- Carries the end turns of twelve coils on one end of a servo motor's stator. Both ends need one: 40,000 a year.
- Datum: the stack's end face, z = 0.
- Stack: bore 71 mm; teeth 9.5 mm wide, the first at 15 degrees; slot floors 52.5 mm from the axis. Radial slots 2.1 x 2.7 mm at radius 54.9, at 15, 165, 225 and 315 degrees.
- Slot liners stand 2.5 mm out of the stack.
- Coils: 46 turns of 1 mm wire, up to 5 mm thick, between 38.3 and 52 mm from the axis.
- At the rear end, 24 pins of 1.2 mm stand 54.1 mm out along each tooth and 4.5 mm to either side. A ring board, bore 78 and outside 112, drops over them; it has a 2.2 mm hole at radius 53.9, 255 degrees.
- Room: 113 mm across, 15 mm high.
- Resin covers it later; winding below 120 C.

One moulding serves both ends, so there is one tool; at the front its pin sockets stay empty. Glass-filled, flame-retardant PBT resists the wire's pull and insulates.

A ring 112 mm across carries a bridge over each tooth, 9.4 mm wide and 3.6 mm high, with 1 mm corners that the wire can follow. Inner cheeks, 16.9 mm wide, hold the turns out of the bore. They reach from 2.6 to 7.4 mm above the stack, just over the liners, and keep those from sliding. The rim, 8.8 mm high, is the outer cheek and carries the board.

Four 1.9 mm pegs enter the radial slots. Their uneven angles allow one position only. The pin sockets are 0.04 mm tight and blind, with 2.2 mm of plastic between pin and steel. Gaps of 4 mm in the rim let the wire reach each pin, and a 2 mm peg guides the board.

The part in build123d (millimetres):

```python
"""Bobbin half."""

import functools
import math
from build123d import *

DRAFT, CORE_DRAFT = 1, 2  # degrees: the moulding in general, and the gaps in its rim
LEAD_IN = 0.5
SHEET_T, SHEETS, STACK_Z = 0.5, 90, 31.5
STACK_L = SHEET_T * SHEETS
STACK_END = STACK_Z + STACK_L
TEETH = 12
FIRST_TOOTH = 15
TOOTH_W = 9.5
TOOTH_ROOT = 52.5
TOOTH_ANGLES = [FIRST_TOOTH + 360 / TEETH * k for k in range(TEETH)]
LINER_OUT = 2.5
BOBBIN_D, BOBBIN_PLAY, BOBBIN_FOOT, BRIDGE_R, CHEEK_T = 112, 0.05, LINER_OUT + 0.1, 1, 1.5
INNER_CHEEK_W, INNER_CHEEK_H, OUTER_CHEEK_W, OUTER_CHEEK_H, RIM_H = 16.9, 7.4, 20, 8.8, 6
PEG_R, PEG_D, PEG_L, PEG_ANGLES = 54.9, 1.9, 2.5, (15, 165, 225, 315)  # uneven, so that a bobbin half fits the stack one way only
GUIDE_R = 53.9
GUIDE_ANGLE = 255
GUIDE_D = 2
GUIDE_H = 3
TERMINAL_X, TERMINAL_Y, TERMINAL_D, TERMINAL_L, TERMINAL_OUT, TERMINAL_GRIP, TERMINAL_GAP = 54.1, 4.5, 1.2, 9, 0.8, 0.04, 4
COIL_BUILD = [(38.3, 3.3), (44.6, 5), (52, 5)]
BOARD_T = 1.6
BRIDGE_H, RING_Z = BOBBIN_FOOT + BRIDGE_R, STACK_END + OUTER_CHEEK_H
TERMINAL_Z = RING_Z + BOARD_T + TERMINAL_OUT - TERMINAL_L
BELOW, ABOVE = (Align.CENTER, Align.CENTER, Align.MAX), (Align.CENTER, Align.CENTER, Align.MIN)


def lean(height, angle=DRAFT):
    return height * math.tan(math.radians(angle))


def polar(radius, angle):
    return radius * math.cos(math.radians(angle)), radius * math.sin(math.radians(angle))


PEGS = [polar(PEG_R, angle) for angle in PEG_ANGLES]
TERMINAL_R, TERMINAL_TURN = math.hypot(TERMINAL_X, TERMINAL_Y), math.degrees(math.atan2(TERMINAL_Y, TERMINAL_X))
TERMINALS = [polar(TERMINAL_R, angle + way * TERMINAL_TURN) for angle in TOOTH_ANGLES for way in (-1, 1)]


def outline(points, plane=Plane.XZ):
    """A closed sketch through (u, v) or (u, v, corner radius); on XZ it is a profile of (radius, z) to revolve."""
    with BuildSketch(plane) as sketch:
        Polygon(*[p[:2] for p in points], align=None)
        for u, v, radius in (p for p in points if len(p) == 3):
            fillet(sketch.vertices().sort_by_distance((u, v, 0))[0], radius)
    return sketch.sketch


def tooth_bridge():
    """Carries a coil over the end of its tooth. The wings of its inner cheek hold the outer turns, and keep the liners from sliding."""
    face, edge = COIL_BUILD[0][0] - BOBBIN_PLAY, INNER_CHEEK_W / 2
    back, half, narrow = face - CHEEK_T, TOOTH_W / 2 - BOBBIN_PLAY, edge - lean(CHEEK_T, 180 / TEETH)
    with BuildPart() as bridge:
        extrude(outline([(-half, 0), (half, 0), (half, BRIDGE_H, BRIDGE_R), (-half, BRIDGE_H, BRIDGE_R)], Plane.YZ.offset(back + 0.2)), TOOTH_ROOT + 1 - back, dir=(1, 0, 0))
        cheek = outline([(back, -narrow), (face, -edge), (face, edge), (back, narrow)], Plane.XY.offset(BOBBIN_FOOT))
        extrude(cheek, INNER_CHEEK_H - BOBBIN_FOOT, dir=(0, 0, 1), taper=DRAFT)
    return bridge.part


@functools.cache
def make_bobbin_half():
    """A ring with a bridge for each tooth; z = 0 lies on the stack. Its rim is the coils' outer cheek, and takes the terminal pins."""
    rise = OUTER_CHEEK_H - BOBBIN_FOOT
    with BuildPart() as bobbin:
        Cylinder(BOBBIN_D / 2, BOBBIN_FOOT, align=ABOVE)
        with Locations((0, 0, BOBBIN_FOOT)):
            Cone(BOBBIN_D / 2, BOBBIN_D / 2 - lean(rise), rise, align=ABOVE)
        for amount, taper in ((-BOBBIN_FOOT, 0), (rise, -DRAFT)):
            with BuildSketch(Plane.XY.offset(BOBBIN_FOOT)):
                RegularPolygon(TOOTH_ROOT + BOBBIN_PLAY, TEETH, major_radius=False, rotation=FIRST_TOOTH - 180 / TEETH)
            extrude(amount=amount, taper=taper, mode=Mode.SUBTRACT)
        # Gaps in the cheek: round each pin for the wire, and between the coils
        between_coils = 2 * (TOOTH_ROOT * math.sin(math.pi / TEETH) - OUTER_CHEEK_W / 2 * math.cos(math.pi / TEETH))
        with BuildSketch(Plane.XY.offset(RIM_H)):
            with PolarLocations(TERMINAL_X, TEETH, FIRST_TOOTH), GridLocations(0, 2 * TERMINAL_Y, 1, 2):
                Rectangle(6, TERMINAL_GAP)
            with PolarLocations(TERMINAL_X, TEETH, FIRST_TOOTH - 180 / TEETH):
                Rectangle(6, between_coils)
        extrude(amount=OUTER_CHEEK_H - RIM_H, taper=-CORE_DRAFT, mode=Mode.SUBTRACT)
        with PolarLocations(0, TEETH, FIRST_TOOTH):
            add(tooth_bridge())
        with Locations([(x, y, TERMINAL_Z - STACK_END) for x, y in TERMINALS]):
            Cylinder((TERMINAL_D - TERMINAL_GRIP) / 2, RIM_H, align=ABOVE, mode=Mode.SUBTRACT)
        with Locations(PEGS):
            Cylinder(PEG_D / 2, PEG_L, align=BELOW)
        with Locations((*polar(GUIDE_R, GUIDE_ANGLE), OUTER_CHEEK_H)):
            Cylinder(GUIDE_D / 2, GUIDE_H, align=ABOVE)
        for ends in (bobbin.edges().group_by(Axis.Z)[0], bobbin.edges().group_by(Axis.Z)[-1]):
            chamfer(ends, LEAD_IN)
    return bobbin.part


result = make_bobbin_half()
```
